- Under the top panel of a robot's arm, it grips a cable bundle that comes down through a swivel, and holds the two sockets in which the leads end.
- Datum: swivel axis, panel underside; z is up.
- The swivel's M32 neck comes through the panel. Its locknut is 36 mm across flats and 4 mm thick, and must not work loose.
- The panel bends downward at x −25.5.
- Bundle clip: on the axis at z −13, Ø22; its M4 screw is at x −17, and its tab bears at y 11.
- Sockets: bodies 26 × 9 and 29 × 7.5 mm, M3 ears 36 mm apart, mouths down, about 50 mm below the panel.
- Room: x −25.5 to 23.5, y ±22. The part goes in with the panel through the cover's opening, whose corners are rounded: at y ±21 it starts at x −24.2.
- The harness twists constantly; drawing a plug takes about 20 N.
- 500 a year.

The swivel's locknut can clamp this part too, so it needs no screws in the panel. I bend it from 1.5 mm DC01 into a channel on its side: a top with a 32.4 mm hole, a web, and a shelf 45 mm below the panel. The open side lets hands and leads in.

Two details stop rotation. A tongue on the top butts against the panel's bend, 0.3 mm away. The web's inner face lies 19.5 mm from the axis, where the nut's flats pass at 18 mm but its corners, at 20.8 mm, can't. The nut goes in from the open side, and the swivel is screwed into it.

The web takes an M4 standoff for the clip, so the twist ends there and the plugs stay still. The standoff is pressed into a hole centred 6.5 mm from the web's edge, 1.5 short of the usual 8: unbacked, that edge would bulge and the standoff's grip suffer. A web 1.5 mm wider would catch on the cover's opening as the panel goes on, so I have a steel stop fixed to the press's anvil, tight against that edge. The shelf has a cutout and two holes for each socket. Its most stressed strip, beside the socket next to the web, has 11.7 mm of metal left: 20 N × 21 mm gives about 96 N/mm², below the steel's 140. It is zinced.

The part in CadQuery (millimetres):

```python
"""Harness hanger. A channel on its side under the swivel's locknut, which its web keeps from turning. The web carries the bundle's clip, and the shelf the two sockets."""

import cadquery as cq

CLEAR = {3: 3.4, 4: 4.5}
POWER_COUPLER = (23, 6)
SIGNAL_COUPLER = (26, 4.5)
SOCKET_WALL = 1.5
KNEE = -25.5
BEND_R = 1.5
HANGER_T, HANGER_X, HANGER_HALF, HANGER_H, HANGER_TONGUE = 1.5, (-23.5, 21.5), 19.5, 45, (KNEE + 0.3, 14)  # the tongue butts against the panel's knee: its end, half its width
CLAMP_Z = -13
CLAMP_SCREW_X = -17
CLAMP_HOLE = 7.1  # for the clinch standoff; a stop on the anvil backs the web's edge at x -23.5 while it is pressed in
COUPLER_X = sum(HANGER_X) / 2
COUPLER_Y = 10.5
COUPLER_PITCH = 36
GLAND_THREAD = 32

COUPLER_KINDS = ((1, POWER_COUPLER), (-1, SIGNAL_COUPLER))  # the side of the shelf, and the socket's opening, inside its walls

back = HANGER_HALF + HANGER_T
length = HANGER_X[1] - HANGER_X[0]

# The channel, open towards -y
inside = (
    cq.Workplane("XY", origin=(HANGER_X[0], -HANGER_HALF, HANGER_T - HANGER_H))
    .box(length, 2 * HANGER_HALF, HANGER_H - 2 * HANGER_T, centered=False)
    .edges("|X and >Y")
    .fillet(BEND_R)
)
hanger = (
    cq.Workplane("XY", origin=(HANGER_X[0], -HANGER_HALF, -HANGER_H))
    .box(length, HANGER_HALF + back, HANGER_H, centered=False)
    .edges("|X and >Y")
    .fillet(BEND_R + HANGER_T)
    .cut(inside)
    .edges("|Z and <Y")
    .fillet(3)
)

# The top: its tongue, and the hole for the swivel's thread
tongue = (
    cq.Workplane("XY", origin=(HANGER_TONGUE[0], -HANGER_TONGUE[1], -HANGER_T))
    .box(-HANGER_TONGUE[0], 2 * HANGER_TONGUE[1], HANGER_T, centered=False)
    .edges("|Z and <X")
    .fillet(1)
)
gland = cq.Workplane("XY").circle(GLAND_THREAD / 2 + 0.2).extrude(-HANGER_T)
hanger = hanger.union(tongue).cut(gland)

# The shelf: the sockets and their screws
for side, opening in COUPLER_KINDS:
    seat = cq.Workplane("XY", origin=(COUPLER_X, side * COUPLER_Y, -HANGER_H))
    socket = (
        seat.rect(*[size + 2 * SOCKET_WALL + 0.5 for size in opening])
        .extrude(HANGER_T)
        .edges("|Z")
        .fillet(0.5)
    )
    screws = seat.rarray(COUPLER_PITCH, 1, 2, 1).circle(CLEAR[3] / 2).extrude(HANGER_T)
    hanger = hanger.cut(socket).cut(screws)

# The web: the clip's standoff
standoff = (
    cq.Workplane("XZ", origin=(CLAMP_SCREW_X, back, CLAMP_Z))
    .circle(CLAMP_HOLE / 2)
    .extrude(HANGER_T)
)
hanger = hanger.cut(standoff)

result = hanger
```
